Inside a switch cabinet, rails run from front to back along both sides, four a side, carrying cross rails, guards and a duct. We need 800 a year, all alike.

Depths count from the frame's front. The uprights offer flanges at 0 to 20 and 805 to 825 mm, with 4.4 mm pilot holes at 12.5 and 812.5, every 25 mm up. Left and right flanges are 916 mm apart. Cross rails 912 mm long must fit between the finished rails. Between the uprights 725 mm is free, and 50 mm outward.

Fittings are held by M6 or 5.5 mm screws, 12.5 mm above and below the rail's middle, at depths in steps of 25 mm from 162.5 to 562.5. A side guard needs a 5.5 mm tapping screw at 100 mm, at middle height.

The main load is half of a 133 kg switch, 650 N downward at 462.5 mm.

The cross rails leave 2 mm a side, so the rail can only be 2 mm sheet lying flat on the uprights' flanges. Its stiffness has to come from lips turned outward, into the free space between the uprights. That keeps the inner face flat for whatever is bolted to it.

The web is 75 mm high with 20 mm lips, about 4,200 mm³ of section modulus. The switch then gives 650 x 450 x 350 / 800 / 4,200 = 30 MPa. The lips are 715 mm long and stop 5 mm short of each upright. Only the flat web goes on, to 816 mm, with two 6 mm holes at each end, 50 mm apart.

Two rows of 27 holes, 6.6 mm wide and 25 mm apart, take the fittings. The side guard's pilot hole is repeated at the rear, so a rail fits either way round.

Galvanised sheet, laser cut and folded twice, needs no paint.

The part in FreeCAD (millimetres):

```python
"""Side rail. x runs to the back, and x = 0 lies 412.5 mm behind the frame's front; y = 0 is the rail's middle height, and z runs outward from its inner face."""

import math

import FreeCAD as App
import Part
from FreeCAD import Vector

BOLT_HOLE = {3: 3.4, 3.5: 4, 4.2: 4.8, 5: 5.5, 6: 6.6, 8: 9, 10: 11, 12: 13}
DEPTH = 825
MID_Y = DEPTH / 2
PROFILE = 50
GRID, GRID_IN = 25, 12.5  # cabinet frame holes at 25
PILOT = 4.4
CLEAR = 6
SIDE_RAIL, SIDE_RAIL_T, SIDE_RAIL_HOLES = (816, 75, 20), 2, [k * GRID for k in range(-13, 14)]
SIDE_RAIL_SCREWS = [(x * (MID_Y - GRID_IN), y * GRID) for x in (-1, 1) for y in (-1, 1)]
SIDE_GUARD_SCREW_Y = 100


def about(half, middle=0):
    return middle - half, middle + half


def block(x, y, z):
    """A box between the given limits."""
    return Part.makeBox(x[1] - x[0], y[1] - y[0], z[1] - z[0], Vector(x[0], y[0], z[0]))


def holes(points, d):
    return [Part.makeCylinder(d / 2, SIDE_RAIL_T + 2, Vector(x, y, -1)) for x, y in points]


def channel(width, lip, thick, x):
    """The section of bent sheet, standing across the rail at x."""
    half = width / 2
    bend = 2 * thick  # outer radius; the inner one is the thickness

    def line(a, b):
        return Part.LineSegment(Vector(x, *a), Vector(x, *b)).toShape()

    def corner(side, radius):
        y = side * (half - bend)
        k = radius * math.sqrt(0.5)
        return Part.Arc(
            Vector(x, y + side * radius, bend),
            Vector(x, y + side * k, bend - k),
            Vector(x, y, bend - radius),
        ).toShape()

    edges = [
        line((-half, lip), (-half, bend)),
        corner(-1, bend),
        line((-half + bend, 0), (half - bend, 0)),
        corner(1, bend),
        line((half, bend), (half, lip)),
        line((half, lip), (half - thick, lip)),
        line((half - thick, lip), (half - thick, bend)),
        corner(1, thick),
        line((half - bend, thick), (-half + bend, thick)),
        corner(-1, thick),
        line((-half + thick, bend), (-half + thick, lip)),
        line((-half + thick, lip), (-half, lip)),
    ]
    return Part.Face(Part.Wire(edges))


PAIR = about(GRID / 2)

length, high, lip = SIDE_RAIL
start, end = about(MID_Y - PROFILE - 5)
rail = channel(high, lip, SIDE_RAIL_T, start).extrude(Vector(end - start, 0, 0))
rail = rail.fuse(block(about(length / 2), about(high / 2 - 2 * SIDE_RAIL_T), (0, SIDE_RAIL_T))).removeSplitter()
rail = rail.cut(
    holes(SIDE_RAIL_SCREWS, CLEAR)
    + holes([(x, y) for x in SIDE_RAIL_HOLES for y in PAIR], BOLT_HOLE[6])
    + holes([(x, 0) for x in about(MID_Y - SIDE_GUARD_SCREW_Y)], PILOT)
)

result = rail
Part.show(result)
```
